- Main link between a training arm's shoulder and elbow; 20 a year.
- Datum: shoulder axis on the outer face; X to the elbow, Z inward.
- Shoulder output, face at Z 2: pilot 45 mm, eight M6 on 32 mm, from 22.5°. Peak 82 N m.
- Elbow output at (220, 0), face at Z 18: pilot 38 mm, six M5 on 27 mm, from 0°. Peak 50 N m.
- 8 mm stop pin: radius 58, 160°.
- Stop block at Z 8: M4 at X 200/240, Y 19.5/37. Buffer M5 at (190.5, -24.7), Z 28.
- M20 cable glands: (93, -3), (173, -3). M4 earth stud: (52, 20).
- Terminal block, M3: (-52, 11), (-32, 11). Cable clamps, M4: (38, -12), (38, 26).
- 4 mm zeroing pins: (-73, 5), (177.8, -30.1).
- Covers and tube clips take M3 screws round the edge. Inside their rims: 95 mm wide at the heel, 90 beyond, centred on Y 11.

Both reducers must stay parallel and 220 mm apart, so their seats belong in one piece. I mill it from a 6061 bar, because 20 a year doesn't pay for a casting pattern.

It is an open tray, 358 mm long and 28 mm deep. The floor is 8 mm thick, and 12 mm round the shoulder, where the 2 mm pilot recess leaves 10 mm under the eight screws. Side ribs at least 7 mm wide stiffen it and take most of the covers' screws on their edges; a cross rib carries the cable clamps. The ribs stop short of the elbow.

Strength isn't critical in the plane of the two joints. Put the whole 82 N m on the bare floor beside the elbow, less its screw holes: 82,000 × 47.5 / 434,000 = 9 MPa. Stiffness sideways is to be tested. A 44 mm boss raises the elbow's seat to Z 18. Its screw heads are sunk in the outer face, where hands touch, so those hole edges are broken by 0.25 mm.

The model, in build123d:

```python
"""Upper arm frame. Here the outer face lies at Z 25, so each Z is 25 more than in the brief."""

import math
from collections import namedtuple
from build123d import *

SHOULDER_AT = (2, 10, 267)
UPPER_ARM_L, FOREARM_L = 220, 215
ARM_ANGLE, FOREARM_ANGLE, WRIST_ANGLE = 105, 0, 15  # each link from level
BEND_RANGE = (-130, 5)  # the forearm from straight; the wrist would meet the heel at -136.5
FOOT_SCREW_L, FOOT_T = 16, 10
GROUND = Pos(0, 0, FOOT_SCREW_L - FOOT_T)  # the top of the bench, which the foot screws enter
FLIP = Rot(180, 0, 0)
TURRET = GROUND * Pos(SHOULDER_AT) * Location(Plane.YZ)
UPPER = TURRET * Rot(0, 0, ARM_ANGLE)
ELBOW = UPPER * Pos(UPPER_ARM_L, 0, 0)
FORE = ELBOW * Rot(0, 0, FOREARM_ANGLE - ARM_ANGLE)
WRIST = FORE * Pos(FOREARM_L, 0, 0) * Rot(0, 0, WRIST_ANGLE - FOREARM_ANGLE)


def polar(r, angle, centre=(0, 0)):
    return (centre[0] + r * math.cos(math.radians(angle)), centre[1] + r * math.sin(math.radians(angle)))


def bolt_circle(d, count, first=0, centre=(0, 0)):
    return [polar(d / 2, first + 360 * k / count, centre) for k in range(count)]


def grid(xs, ys, centre=(0, 0)):
    return [(centre[0] + x, centre[1] + y) for x in xs for y in ys]


def on_top(points, z):
    """Places on a face that looks along +Z."""
    return [Pos(x, y, z) for x, y in points]


def under(points, z):
    """Places on a face that looks along -Z."""
    return [Pos(x, y, z) * FLIP for x, y in points]


def side(x, y, z, angle):
    """A place on an edge that looks outward at that angle."""
    return Pos(x, y, z) * Rot(0, 0, angle) * Rot(0, 90, 0)


def sunk(places, depth):
    return [place * Pos(0, 0, -depth) for place in places]


PITCH = {2.5: 0.45, 3: 0.5, 4: 0.7, 5: 0.8, 6: 1.0}
CLEAR = {2.5: 2.9, 3: 3.4, 4: 4.5, 5: 5.5, 6: 6.6}
COUNTERBORE = {2.5: 5, 3: 6, 4: 7.5, 5: 9, 6: 11}
HEAD_ROOM = 0.5  # a counterbore is so much deeper than its head
RUN_OUT = 3  # pitches of drilled hole under a blind thread
DRILL_POINT, REAM_STOCK = 140, 0.2
LEAD_IN, EDGE_BREAK = 0.5, 0.25
PRESS = 0.02  # off a hole in aluminium that holds an m6 dowel
MILL_R = 5.5  # inside corners, for a 10 mm cutter
INSET = 2.3
RIM_THREAD = 7
Bolts = namedtuple("Bolts", "circle count m first")
Gear = namedtuple("Gear", "flange_d flange_t body_d body_l spigot_d spigot_l boss_d boss_l cup_d input_d case output")
SHOULDER_GEAR = Gear(93, 10, 72, 25, 56, 3, 45, 3, 48, 8, Bolts(82, 6, 5, 30), Bolts(32, 8, 6, 22.5))  # size 20
ELBOW_GEAR = Gear(79, 8, 63, 26, 48, 2, 38, 3, 41, 8, Bolts(71, 12, 4, 0), Bolts(27, 6, 5, 0))  # size 17, tapped flange
BRAKE_THREAD = 6
SMALL_BUFFER_D = 12
BUFFER_THREAD = 10
STOP_PIN_D = 8
OVERRUN, ELBOW_OVERRUN = 4, 3  # degrees from the end of a range to its buffer
Fitting = namedtuple("Fitting", "thread thread_l across d length seat bore")
LARGE_FITTING = Fitting(20, 9, 24, 24, 22, 12.5, 10.4)
TERMINAL_SCREW_HOLES = grid([-10, 10], [0])


def bolts(pattern, centre=(0, 0)):
    return bolt_circle(pattern.circle, pattern.count, pattern.first, centre)


def buffer_angles(travel, angle, touch, overrun=OVERRUN):
    """Where the two buffers stand, so that a pin or dog meets them just past each end of its travel."""
    return [round(angle + travel[0] - overrun - touch), round(angle + travel[1] + overrun + touch)]


def gear_depth(gear):
    """From the flange's seat to the output face."""
    return gear.body_l + gear.boss_l


STOP_R = 58
SHOULDER_PIN_ANGLE = 160
SHOULDER_PIN = polar(STOP_R, SHOULDER_PIN_ANGLE)
PILOT_DEEP = 2  # of each output face in its link
ARM_MID, ARM_HALF, ARM_WIDE_HALF, ARM_HEEL, ARM_HEAD = 11, 47, 49.5, -52, 214
ARM_FACE = 25
ARM_STEP = (76, 90)
ARM_FLOOR, ARM_HUB, ARM_RIB_TOP, ARM_RIB, ARM_CROSS_RIB, ARM_RIB_ENDS = 33, 37, 53, 7, (34, 42), (191, 200)
ARM_THICK_RIB = ARM_RIB + ARM_WIDE_HALF - ARM_HALF
ELBOW_AT, ELBOW_BOSS_R, ELBOW_HOLE_D = (UPPER_ARM_L, 0), 22, 10
ARM_FITTINGS = [(93, -3), (173, -3)]
EARTH_STUD = (52, 20)
HEEL_TERMINAL = Pos(-42, ARM_MID, ARM_HUB)  # the leads of the shoulder's and the elbow's conduits meet here
RIB_CLAMP_HOLES = grid([sum(ARM_CROSS_RIB) / 2], [-12, 26])
BLOCK_SCREWS = grid([-20, 20], [19.5, 37])  # from the elbow
ARM_RIM_Z = 44
CLIP_X = 183
HEAD_COVER_RIM = [side(x, ARM_MID - ARM_HALF, ARM_RIM_Z, -90) for x in (110, 165)] + [side(100, ARM_MID + ARM_HALF, ARM_RIM_Z, 90)]
HEAD_COVER_NOSE = [side(*polar(ARM_HALF, a, (ARM_HEAD, ARM_MID)), (ARM_FACE + ARM_FLOOR) / 2, a) for a in (-12, 12)]
ARM_CLIP = side(CLIP_X, ARM_MID + ARM_HALF, ARM_RIM_Z, 90)
HEEL_CLIP = side(0, ARM_MID + ARM_WIDE_HALF, ARM_RIM_Z + 1, 90)  # it keeps the air tubes out of the gap at the shoulder
HEEL_COVER_RIM = [side(x, ARM_MID - ARM_WIDE_HALF, ARM_RIM_Z + 1, -90) for x in (-40, 60)] + [side(-40, ARM_MID + ARM_WIDE_HALF, ARM_RIM_Z + 1, 90)]
FORE_FACE = 72
ELBOW_FACE = FORE_FACE - gear_depth(ELBOW_GEAR)
DEEP_THREAD = 12
DOG_LUG = 10.8
ELBOW_BUFFER_R = 38.5
DOG_ANGLE = 195
ELBOW_BUFFER_ANGLES = buffer_angles(BEND_RANGE, DOG_ANGLE, math.degrees(math.asin((DOG_LUG + SMALL_BUFFER_D) / (2 * ELBOW_BUFFER_R))), ELBOW_OVERRUN)
RIB_BUFFER = polar(ELBOW_BUFFER_R, ELBOW_BUFFER_ANGLES[1], ELBOW_AT)
BUFFER_PAD_R = 5.3
ZERO_D, ZERO_DEEP = 4, 10
SHOULDER_ZERO = (-73, 5)
ELBOW_ZERO = (40, -33)
PITCH_ZERO = (192, 34)


def rod(d, z0, z1, at=((0, 0),), mode=Mode.ADD):
    with Locations(*on_top(at, min(z0, z1))):
        Cylinder(d / 2, abs(z1 - z0), align=(Align.CENTER, Align.CENTER, Align.MIN), mode=mode)


def bore(d, z0, z1, at=((0, 0),)):
    rod(d, z0, z1, at, Mode.SUBTRACT)


def slab(sketch, z0, z1, mode=Mode.ADD):
    extrude(Pos(0, 0, z0) * sketch, z1 - z0, dir=(0, 0, 1), mode=mode)


def pocket(sketch, z0, z1):
    slab(sketch, z0, z1, Mode.SUBTRACT)


def holes(places, d, depth):
    with Locations(*places):
        Cylinder(d / 2, depth, align=(Align.CENTER, Align.CENTER, Align.MAX), mode=Mode.SUBTRACT)


def point_length(d):
    return d / 2 / math.tan(math.radians(DRILL_POINT / 2))


def blind_holes(places, d, depth):
    holes(places, d, depth)
    with Locations(*sunk(places, depth)):
        Cone(0, d / 2, point_length(d), align=(Align.CENTER, Align.CENTER, Align.MAX), mode=Mode.SUBTRACT)


def tap_drill(m, pitch=None):
    return round(m - (pitch or PITCH[m]), 2)


def blind_threads(places, m, depth):
    holes(places, m, depth)
    blind_holes(places, tap_drill(m), depth + RUN_OUT * PITCH[m])


def counterbores(places, m, through):
    holes(places, COUNTERBORE[m], m + HEAD_ROOM)
    holes(places, CLEAR[m], through)


def lead_ins(places, d, size=LEAD_IN):
    with Locations(*places):
        Cone(d / 2, d / 2 + size, size, align=(Align.CENTER, Align.CENTER, Align.MAX), mode=Mode.SUBTRACT)


def seats(places, d, depth):
    holes(places, d, depth)
    lead_ins(places, d)


def inside_corners(sketch):
    """The sharp corners of a sketch that a cutter running round it cannot reach."""
    face, found = sketch.face(), []
    for vertex in face.vertices():
        point = Vector(vertex)
        ways = [e % 0 if (e @ 0 - point).length < 1e-4 else -(e % 1) for e in face.edges() if min((e @ t - point).length for t in (0, 1)) < 1e-4]
        if len(ways) == 2 and (between := ways[0] + ways[1]).length > 0.25 and not face.is_inside(point + between.normalized() * 0.05):
            found.append(vertex)
    return found


def strip(x0, x1, y0, y1, radius=0.0, mode=Mode.ADD):
    with Locations(((x0 + x1) / 2, (y0 + y1) / 2)):
        RectangleRounded(x1 - x0, y1 - y0, radius, mode=mode) if radius else Rectangle(x1 - x0, y1 - y0, mode=mode)


def disc(r, at=(0, 0), mode=Mode.ADD):
    with Locations(at):
        Circle(r, mode=mode)


def in_plan(place, points):
    return [tuple((place * Pos(x, y)).position)[:2] for x, y in points]


def zero_hole(at, z0, z1):
    """Reamed from z0 to z1; the pin enters at z0."""
    seats((on_top if z0 > z1 else under)([at], z0), ZERO_D, abs(z1 - z0))


CENTRE = [(0, 0)]
TURRET_ZERO, ARM_ZERO, WRIST_ZERO = (in_plan(link.inverse() * other, [at])[0] for link, other, at in ((TURRET, UPPER, SHOULDER_ZERO), (UPPER, FORE, ELBOW_ZERO), (WRIST, FORE, PITCH_ZERO)))


def arm_outline(inset):
    wide, slim = ARM_WIDE_HALF - inset, ARM_HALF - inset
    edge = [(ARM_HEEL, wide), (ARM_STEP[0], wide), (ARM_STEP[1], slim), (ARM_HEAD, slim)]
    with BuildSketch() as s:
        Polygon(*[(x, ARM_MID - y) for x, y in edge], *[(x, ARM_MID + y) for x, y in reversed(edge)], align=None)
        disc(wide, (ARM_HEEL, ARM_MID))
        disc(slim, (ARM_HEAD, ARM_MID))
    return s.sketch


def heel_pocket():
    half = ARM_WIDE_HALF - INSET - ARM_RIB
    with BuildSketch() as s:
        disc(half, (ARM_HEEL, ARM_MID))
        strip(ARM_HEEL, ARM_CROSS_RIB[0], ARM_MID - half, ARM_MID + half)
        fillet(s.vertices().group_by(Axis.X)[-1], 2 * MILL_R)
    return s.sketch


def arm_ribs():
    """All of the upper arm's frame that stands to full height, with the heel not yet hollowed."""
    half, far = ARM_HALF - INSET - ARM_RIB, UPPER_ARM_L + 2 * ARM_HALF
    with BuildSketch() as s:
        add(arm_outline(INSET))
        strip(ARM_CROSS_RIB[1], far, ARM_MID - half, ARM_MID + half, 2 * MILL_R, Mode.SUBTRACT)
        strip(ARM_RIB_ENDS[0], far, -ARM_HALF, ARM_MID, mode=Mode.SUBTRACT)
        strip(ARM_RIB_ENDS[1], far, ARM_MID, 2 * ARM_HALF, mode=Mode.SUBTRACT)
        disc(BUFFER_PAD_R, RIB_BUFFER)
        strip(ARM_RIB_ENDS[0], RIB_BUFFER[0] + BUFFER_PAD_R, ARM_MID - half - ARM_RIB, RIB_BUFFER[1])
        fillet(inside_corners(s), MILL_R)
    return s.sketch


ARM_BLOCK_HOLES = [(UPPER_ARM_L + x, y) for x, y in BLOCK_SCREWS]
ARM_MOUTHS = {"Elbow centre": ([ELBOW_AT], ELBOW_HOLE_D), "Elbow screws": (bolts(ELBOW_GEAR.output, ELBOW_AT), COUNTERBORE[5]),
              "Stop block and earth stud": (ARM_BLOCK_HOLES + [EARTH_STUD], COUNTERBORE[4])}  # they lie open to the hand, so their edges are broken
ARM_RIM = sunk(HEEL_COVER_RIM + HEAD_COVER_RIM + [ARM_CLIP, HEEL_CLIP], INSET)

with BuildPart() as p:
    slab(arm_outline(INSET), ARM_FACE, ARM_FLOOR)
    slab(arm_ribs(), ARM_FLOOR, ARM_RIB_TOP)
    pocket(heel_pocket(), ARM_HUB, ARM_RIB_TOP)
    rod(2 * ELBOW_BOSS_R, ARM_FLOOR, ELBOW_FACE + PILOT_DEEP, [ELBOW_AT])
    seats(under(CENTRE, ARM_FACE), SHOULDER_GEAR.boss_d, PILOT_DEEP)
    bore(CLEAR[6], ARM_FACE, ARM_HUB, bolts(SHOULDER_GEAR.output))
    seats(under([SHOULDER_PIN], ARM_FACE), STOP_PIN_D - PRESS, ARM_HUB - ARM_FACE)
    seats(on_top([ELBOW_AT], ELBOW_FACE + PILOT_DEEP), ELBOW_GEAR.boss_d, PILOT_DEEP)
    bore(ELBOW_HOLE_D, ARM_FACE, ELBOW_FACE, [ELBOW_AT])
    counterbores(under(bolts(ELBOW_GEAR.output, ELBOW_AT), ARM_FACE), 5, ELBOW_FACE - ARM_FACE)
    counterbores(under(ARM_BLOCK_HOLES + [EARTH_STUD], ARM_FACE), 4, ARM_FLOOR - ARM_FACE)
    for at, d in ARM_MOUTHS.values():
        lead_ins(under(at, ARM_FACE), d, EDGE_BREAK)
    bore(LARGE_FITTING.thread, ARM_FACE, ARM_FLOOR, ARM_FITTINGS)
    blind_threads(on_top([RIB_BUFFER], ARM_RIB_TOP), 5, BUFFER_THREAD)
    blind_threads(on_top(RIB_CLAMP_HOLES, ARM_RIB_TOP), 4, DEEP_THREAD)
    blind_threads(on_top(in_plan(HEEL_TERMINAL, TERMINAL_SCREW_HOLES), ARM_HUB), 3, BRAKE_THREAD)
    zero_hole(SHOULDER_ZERO, ARM_HUB, ARM_FACE)
    blind_holes(on_top([ARM_ZERO], ARM_RIB_TOP), ZERO_D - REAM_STOCK, ZERO_DEEP + 1)
    zero_hole(ARM_ZERO, ARM_RIB_TOP, ARM_RIB_TOP - ZERO_DEEP)
    holes(ARM_RIM, 3, ARM_THICK_RIB)
    blind_threads(sunk(HEAD_COVER_NOSE, INSET), 3, RIM_THREAD)

result = p.part
```
